- Keeps a thin-walled rail from collapsing where a screw clamps an instrument console on top of it.
- The rail is 25 mm square tube with 1.5 mm walls. The screw is an M4 × 35 cap screw with a 7 mm head. It comes from below, passes a 4.5 mm hole in the top wall and pulls on a thread above.
- The screw's axis is 5.5 mm off the rail's centre line, so the bottom wall may be opened to 10 mm at most to let this piece in.
- The screw head must bear on this piece, level with the rail's underside.
- Clamping force: 2.5 kN.
- Damp laboratory air, with occasional acid fume.
- 480 a year.

The force should pass from the screw head to the inside of the top wall without bending the bottom wall. A plain length of 304 tube does that, sawn to 25 − 1.5 = 23.5 mm. It stands on the top wall's inner face and ends flush below, where it is welded to the rail.

The outside is 9 mm, which needs a 9.2 mm hole in the bottom wall. The 5 mm bore leaves the M4 screw free, so the top wall's hole alone guides it.

The section is 44 mm², so 2.5 kN gives 57 MPa. The 7 mm head is rounded off at its edge, and its flat face may be only 6.53 mm across. Over the 5 mm bore 13.9 mm² then bear, at 180 MPa, while annealed 304 yields at about 205 MPa. A 5.4 mm bore would leave just 10.6 mm², at 236 MPa: the sleeve's end could bed in under the head and the screw lose some of its pull.

CAD program (CadQuery, mm):

```python
"""Crush sleeve."""

import cadquery as cq

TUBE, WALL = 25, 1.5
CRUSH_D = 9  # sleeves under the bolts that pass through the rails

bore = 5  # clears an M4 screw, and leaves its head enough face to bear on
d = CRUSH_D
high = TUBE - WALL

result = cq.Workplane("XY").circle(d / 2).circle(bore / 2).extrude(high)
```
